When a hanging mower rolls to the end of its travel, its beam lands on a rubber buffer, and this part holds the buffer at the right height and slant. The buffer is 70 mm in diameter with an M10 stud 16 mm long; the centre of its foot must lie 20.5 mm above a level steel shelf, with its axis 15° off the vertical, so that the beam meets it flat. A stump under the mower's end can press on it with 11 kN, it works outdoors, and 120 are needed a year.

The slant is the whole purpose here, and a saw can cut it. The seat is a slice of 70 mm round bar in S355, sawn square on top and at 15° below, then welded to the shelf.

Along its axis it measures 20.5 / cos 15° = 21.2 mm, from 11.8 mm on the short side to 30.6 mm on the long one. The bar's diameter equals the buffer's, so the rubber is backed over its whole face. 11 kN on 3,850 mm² is only 3 MPa.

The M10 thread runs right through on the axis. Its 21 mm takes the 16 mm stud whole, and a through hole is easier to tap than a blind one. The shelf closes it from below.

The model, in FreeCAD:

```python
"""Buffer seat. z = 0 carries the buffer; its foot is mitred to stand on the shelf."""

from math import cos, radians
import FreeCAD as App
import Part
from FreeCAD import Vector

SIDES = (-1, 1)
Y = Vector(0, 1, 0)
Z = Vector(0, 0, 1)
PIVOT = Vector(0, -500, 900)
ROLL_MAX = 15
SHELF_Z = 603
BUFFER_X = 210
BUFFER_D = 70
BUFFER_H = 30
BEAM_W = 100
BEAM_Z = -150
BEAM_FACE = BEAM_W / 2

BUFFERS = [
    App.Placement(PIVOT, App.Rotation(Y, s * ROLL_MAX))
    * App.Placement(Vector(s * BUFFER_X, 0, BEAM_Z - BEAM_FACE - BUFFER_H), App.Rotation(Z, 90 - s * 90))
    for s in SIDES
]
SEAT_L = (BUFFERS[1].Base.z - SHELF_Z) / cos(radians(ROLL_MAX))

seat = Part.makeCylinder(BUFFER_D / 2, 2 * SEAT_L, Vector(0, 0, 0), -Z)

# everything below the mitre
waste = Part.makeBox(2 * BUFFER_D, 2 * BUFFER_D, BUFFER_D, Vector(-BUFFER_D, -BUFFER_D, -BUFFER_D))
waste.Placement = App.Placement(Vector(0, 0, -SEAT_L), App.Rotation(Y, -ROLL_MAX))
seat = seat.cut(waste)

result = seat.cut(Part.makeCylinder(10 / 2, 2 * SEAT_L, Vector(0, 0, 0), -Z))
Part.show(result)
```
